- A lifting arm's tail pin sticks out sideways and drives a light rod that signals the ends of the stroke. This part keeps the rod's eye in its place on the pin and steadies the pin.
- Datum: the arm's centre plane.
- Pin: 19.96 mm in diameter.
- A welded boss on the arm ends 75 mm out, in a flat face of 48 mm diameter.
- The eye's inner ball is 25 mm wide, from 177.5 to 202.5 mm out. Its flat face is 24.5 mm across. The eye's body, 46 mm across, must be free to tilt.
- An M10 screw in the pin's end clamps the stack with about 25 kN.
- Dust and spray.
- 30 a year.

The gap from boss to ball sets the length: 177.5 − 75 = 102.5 mm. A plain thin tube would fill it, but would do little for the overhung pin.

So the part is a cone, turned from S355 bar and zinc-plated. It is 48 mm across for the first 35 mm, which gives a broad seat on the boss where the bending is greatest. It then tapers to 26 mm, and the last 15 mm stay at that size, so the eye's body can tilt without touching.

The 20.5 mm bore slides over the pin. The tightest place is the ball's face: between 20.5 and 24.5 mm there are 141 mm², and 25 kN presses on them with 177 MPa, about half of the steel's yield strength.

The part in build123d (millimetres):

```python
"""Tail sleeve: z = 0 is its seat on the boss, 75 mm out from the arm's centre plane, and z runs outward to the ball."""

from build123d import *

LEAD_IN = 1
LIMITER_Y = 190
FEMALE_EYE = (20, 25, 18, 46, 35, 77, 33)
MALE_EYE = (20, 25, 18, 50, 35, 78, 47)
TAIL_BOSS_D = 50
TAIL_BOSS_END = 75


def section(*points):
    """Half section of a round piece, from (diameter, z) or (diameter, z, chamfer)."""
    with BuildSketch(Plane.XZ) as half:
        Polygon(*[(p[0] / 2, p[1]) for p in points], align=None)
        for d, z, *edge in points:
            if edge:
                chamfer(half.vertices().sort_by_distance((d / 2, z, 0))[0], edge[0])
    return half.sketch


bore, length = MALE_EYE[0] + 0.5, LIMITER_Y - FEMALE_EYE[1] / 2 - TAIL_BOSS_END
with BuildPart() as cone:
    revolve(section((bore, 0), (TAIL_BOSS_D - 2, 0, LEAD_IN), (TAIL_BOSS_D - 2, 35), (26, length - 15), (26, length), (bore, length)), Axis.Z)

result = cone.part
```
